- Links an air cylinder's rod to the carrier that it moves. Datum: the top edge of the carrier's side face. x runs along the travel, y outward, z up.
- Carrier: side face 10 mm high, M4 threads at x = -17 and -7, z = -5.
- Rod coupling: its axis runs along x at y = 18, z = -17. Its neck is 8 mm thick and lies between x = 0 and 6.2, with a flange 12 mm across flats at each end.
- The coupling must be free to shift 0.75 mm sideways, so that the rod never bends.
- The part goes on from above, with the rod already in place.
- Force along x: 91 N pulling and 101 N pushing; 121 N at peak pressure.
- A base plate lies at z = -28.
- 20 pieces a year.

A fork open at the bottom drops over the coupling's neck. It is 9.5 mm wide, which gives the 0.75 mm a side, and the blade is 6 mm thick, so the flanges push and pull it with 0.2 mm of end play.

The blade is 28 mm wide and 26 mm high, and ends 2 mm above the base. A tail, 23 x 6 x 10 mm, lies flat on the carrier's side and takes two screws through 4.5 mm holes. Blade and tail are one piece, so no joint can work loose as the force reverses.

Where the blade leaves the tail, it is about 22 mm high. The peak force bends it there with 121 x 12 = 1,450 N·mm, which is 11 MPa. The tail's root, only 6 x 10 mm, is loaded harder: 121 x 15 = 1,815 N·mm across its thickness gives 30 MPa, 121 x 12 = 1,450 N·mm over its height gives 15 MPa, and the direct force adds 2 MPa. That makes 47 MPa. Aluminium 6061-T6 yields at about 270 MPa and is ample. The part is milled with its tail upright, then cross-drilled in a jig, and its outer corners are chamfered.

The model, in build123d:

```python
"""Drive lug. Its origin is on the carrier's top edge, at the rear face of the blade; the blade's fork drops over the rod coupling."""

from typing import NamedTuple
from build123d import *

UP = (0, 0, 1)
FORE, AFT = (1, 0, 0), (-1, 0, 0)
RIGHT = (0, 1, 0)
ON = (Align.CENTER, Align.CENTER, Align.MIN)
PITCH = {2.5: 0.45, 3: 0.5, 4: 0.7, 5: 0.8, 6: 1.0, 8: 1.25, 12: 1.5}  # M12 x 1.5 is the gland thread of IEC 60423
CLEARANCE = {3: 3.4, 4: 4.5, 5: 5.5, 6: 6.6}  # ISO 273, medium
LEAD_IN = 0.5
REAM_STOCK = 0.2
FOOT_H = 30
BASE_T = 12
Z_BASE = FOOT_H + BASE_T
CARRIAGE_TOP = 20
CARRIER_W, CARRIER_T, CARRIER_CHAMFER = 104, 10, 3
CARRIER_RECESS = 2
SLIDE_Y = 70
SLIDE_HEIGHT = 11
LUG_T = 6
LUG_W = 28
LUG_H = 26
LUG_CHAMFER = 10
LUG_TAIL, LUG_SCREW_XS = 23, (-17, -7)
COUPLING_NECK_D = 8
COUPLING_PLAY = 0.75
LUG_FORK_W = COUPLING_NECK_D + 2 * COUPLING_PLAY
Z_CARRIER = Z_BASE + CARRIAGE_TOP - CARRIER_RECESS
Z_NEST = Z_CARRIER + CARRIER_T
Z_SLIDE = Z_BASE + SLIDE_HEIGHT


def facing(point, way):
    """The place at a point whose z axis looks that way."""
    return Plane(origin=point, x_dir=RIGHT if way in (FORE, AFT) else FORE if way[0] == 0 else UP, z_dir=way).location


class Holes(NamedTuple):
    """Like holes, from their mouths along one way. kind: drill, tap, ream, bore, or flat (flat-bottomed)."""

    name: str
    kind: str
    d: float
    depth: float
    way: tuple
    mouths: list
    through: bool = True
    counterbore: tuple = None
    countersink: float = None

    @property
    def pilot_d(self):
        return self.d - {"tap": PITCH.get(self.d, 0), "ream": REAM_STOCK}.get(self.kind, 0)

    @property
    def pilot_depth(self):
        return self.depth + {"tap": 3 * PITCH.get(self.d, 0), "ream": 1}.get(self.kind, 0)

    @property
    def mouth_d(self):
        return self.countersink or (self.d + 2 * min(LEAD_IN, self.d / 10) if self.kind in ("ream", "bore") else None)


def cut_holes(*sets):
    """Cuts hole sets into the part that is being built."""
    for holes in sets:
        with Locations(*[facing(mouth, holes.way) for mouth in holes.mouths]):
            Cylinder(holes.d / 2, holes.depth, align=ON, mode=Mode.SUBTRACT)
            if not holes.through and holes.pilot_depth > holes.depth:
                Cylinder(holes.pilot_d / 2, holes.pilot_depth, align=ON, mode=Mode.SUBTRACT)
            if holes.counterbore:
                Cylinder(holes.counterbore[0] / 2, holes.counterbore[1], align=ON, mode=Mode.SUBTRACT)
            if holes.mouth_d:
                Cone(holes.mouth_d / 2, holes.d / 2, (holes.mouth_d - holes.d) / 2, align=ON, mode=Mode.SUBTRACT)


LUG_TAIL_HOLES = [Holes("screws", "drill", CLEARANCE[4], LUG_T, RIGHT, [(x, 0, -CARRIER_T / 2) for x in LUG_SCREW_XS])]

with BuildPart() as lug:
    with BuildSketch(Plane.YZ) as blade:
        Rectangle(LUG_W, LUG_H, align=(Align.MIN, Align.MAX))
        chamfer([blade.vertices().sort_by_distance(p)[0] for p in ((LUG_W, 0), (0, -LUG_H))], LUG_CHAMFER)
        chamfer(blade.vertices().sort_by_distance((LUG_W, -LUG_H))[0], CARRIER_CHAMFER)
        with Locations((SLIDE_Y - CARRIER_W / 2, -LUG_H)):
            SlotCenterToCenter(2 * (LUG_H - Z_NEST + Z_SLIDE), LUG_FORK_W, rotation=90, mode=Mode.SUBTRACT)
    extrude(amount=LUG_T)
    Box(LUG_TAIL, LUG_T, CARRIER_T, align=(Align.MAX, Align.MIN, Align.MAX))
    cut_holes(*LUG_TAIL_HOLES)

result = lug.part
```
